In a mask aligner the wafer chuck stands on a piston that rises and falls 6 mm without play and turns ±5° with a lever arm; we need the rotating sleeve round that piston, 40 a year. Measured up the axis from the underside of the lower bearing, two 25 x 37 x 7 bearings sit at 0 to 7 and 12 to 19, their inner rings 28.8 across, with a 60 N wave spring pushing the outer rings apart, and the arm's slit hub clamps on from 19 to 27. Inside, the piston's hardened 14 mm stem runs on 3 mm balls in a cage 24 long, centred at 12.5 and rolling ±1.5, under a side load below 10 N; a recess 33 across and 3 deep lies below the lower bearing, and the piston's head comes down to 28.

The balls can roll straight in the sleeve's bore, which saves a separate race in a narrow space. That calls for a hard bore, so the sleeve is turned from 440C, hardened, ground outside and honed inside.

The bore is 19.99. Stem and balls need 14 + 2 x 3 = 20, which leaves 0.01 of preload and no play. It runs the full 29 mm, so the cage stays inside it at both ends of its roll.

The journal is 24.98, and the bearings slide on with retaining compound. A press fit would squeeze the 2.5 mm wall and change the preload.

A flange 28.5 across and 2 thick holds the lower bearing against the 60 N spring. It stays within the 28.8 inner ring, so it doesn't rub on the outer one. A relief 0.3 deep and 1.5 wide beside it lets the grinding wheel run out and the ring seat flat. The top 8 mm of the journal are left for the arm's hub.

The part in OpenSCAD (millimetres):

```openscad
// Theta sleeve.

$fn = 96;

LIFT_H = 41;
THETA_BEARING_Z = [22, 34];
THETA_JOURNAL = 25;
BOND = 0.02;
STEM_D = 14;
CAGE_BALL = 3;
CAGE_PRELOAD = 0.01;
SLEEVE_BORE = STEM_D + 2 * CAGE_BALL - CAGE_PRELOAD;
RELIEF_DEPTH = 0.3;

top = LIFT_H + 8 - THETA_BEARING_Z[0];
journal = (THETA_JOURNAL - BOND) / 2;
bore = SLEEVE_BORE / 2;

module sleeve() {
    rotate_extrude()
        polygon([
            [bore, -2],
            [14.25, -2],
            [14.25, 0],
            [journal - RELIEF_DEPTH, 0],
            [journal - RELIEF_DEPTH, 1.5],
            [journal, 1.5],
            [journal, top - 0.5],
            [12, top],
            [bore + 0.5, top],
            [bore, top - 0.5]
        ]);
}

sleeve();
```
